Two coaxial knobs hang under the right side of a microscope's stage: the upper moves the stage fore and aft, the lower moves the slide sideways. This fixed post carries both. Heights are from the stage's underside.

- Stage: blind hole from below, threaded M16 × 1 for 6.5 mm, 10.3 mm deep.
- Upper knob and pinion: one sleeve with an 8 mm bore, from −2 to −27.5, turning on the post. The pinion is 13 mm across.
- Below it, a spring washer and a disc threaded M6 × 0.5, from −28.1 to −32.1, which sets the drag.
- Lower knob: its 4 mm shaft turns inside the post. Its pinion rests on the post's top at +5.5.
- A finger may push the lower knob sideways with 20 N at −47.5.
- Fitted with a hand tool before the pinion goes on.
- 2,000 a year.

Everything here shares one axis, so one turned piece does it: journal, threads and bore are all concentric. I choose stainless 303, which needs no coating that would change the fits.

The journal is 7.92 mm for the 8 mm sleeve, and the reamed bore is 4.05 mm for the shaft. A 20 mm flange, 2 mm thick, seats the post square against the stage and is the sleeve's upper thrust face. Two 1.6 mm holes near its rim take a pin spanner.

The side push reaches the bore's lower mouth as 20 × 53 / 37.5 = 28 N. Under the flange, 30 mm higher, that bends the hollow journal with 850 N mm / 45 mm³ = 19 MPa.

Both threads end in reliefs, so disc and flange can seat fully.

CAD program (OpenSCAD, mm):

```openscad
// Control post. z = 0 lies 133.5 below the stage's underside, which is at STAGE_LOW.

$fn = 96;

eps = 0.01;

PLAY = 0.04;
STAGE_LOW = 133.5;
X_SHAFT_D = 4;
Y_PINION_TOP = 131.5;

z = 101.5;
top = 139;
edge = 0.2;
bore = X_SHAFT_D + 0.05;
post_d = 8 - 2 * PLAY;

module spanner_holes(z, r, d = 1.6, depth = 2.3) {
    for (s = [-1, 1])
        translate([s * r, 0, z - eps])
            cylinder(d = d, h = depth + eps);
}

// A round piece from z upward. Square outer corners are broken, except where the M6 thread meets its relief.
module turned() {
    rotate_extrude()
        polygon([
            [bore / 2 + edge, z],
            [3 - edge, z],
            [3, z + edge],
            [3, 104.2],
            [5.3 / 2, 104.2],
            [5.3 / 2, 105.4],
            [post_d / 2 - edge, 105.4],
            [post_d / 2, 105.4 + edge],
            [post_d / 2, Y_PINION_TOP],
            [10 - edge, Y_PINION_TOP],
            [10, Y_PINION_TOP + edge],
            [10, STAGE_LOW - edge],
            [10 - edge, STAGE_LOW],
            [14.7 / 2, STAGE_LOW],
            [14.7 / 2, 135],
            [8 - edge, 135],
            [8, 135 + edge],
            [8, 138 - edge],
            [8 - edge, 138],
            [4, 138],
            [4, top - edge],
            [4 - edge, top],
            [bore / 2 + edge, top],
            [bore / 2, top - edge],
            [bore / 2, z + edge]
        ]);
}

difference() {
    turned();
    spanner_holes(Y_PINION_TOP, 8.5);
}
```
